Something has to hold a traction battery down in a machine that bumps over door sills. The battery is 407 mm long, 174 wide and 225 high, and weighs 36 kg. Stops at its foot already keep it from sliding.

Two M8 studs rise from the floor at the middle of its length, each 98 mm from its centreline, and stand clear of its top. The terminals are on the centreline, 163 mm from the middle on either side, and must stay well clear of any metal. On one side a steel wall stands 111 mm from the battery's centreline.

Reckon with a bump of 2 g upward. The compartment is covered but may be damp. The battery is changed every few years with hand tools. We fit two of these a machine, 400 a year.

A flat bar across the top, drawn down on both studs, is enough. It is laser-cut from 6.35 mm S235 plate and painted.

The worst case has the battery pushing up at the middle of the span: 36 × 9.81 × 2 = 706 N. Over 196 mm that bends the bar with 35 N m. A section of 40 × 6.35 mm has 269 mm³, so the stress is 129 MPa, a little over half the yield.

The 40 mm width also keeps the edge more than 130 mm from either terminal. The holes are 9 mm for the M8 studs. Only 12 mm of bar lies beyond each hole's centre, for a length of 220 mm, because the wall stands just over 1 mm from the end. The corners are rounded to 5 mm, for the hands that change the battery.

CAD program (CadQuery, mm):

```python
"""Battery clamp."""

import cadquery as cq

T6 = 6.35
CLEAR = {3: 3.4, 5: 5.5, 6: 6.6, 8: 9, 10: 11, 12: 13.5, 16: 17.5, 20: 22}
CLAMP_SPAN = 196

result = (
    cq.Workplane("XY")
    .rect(40, CLAMP_SPAN + 2 * 12)
    .extrude(T6)
    .edges("|Z")
    .fillet(5)
    .faces(">Z")
    .workplane(origin=(0, 0, T6))
    .rarray(1, CLAMP_SPAN, 1, 2)
    .hole(CLEAR[8])
)
```
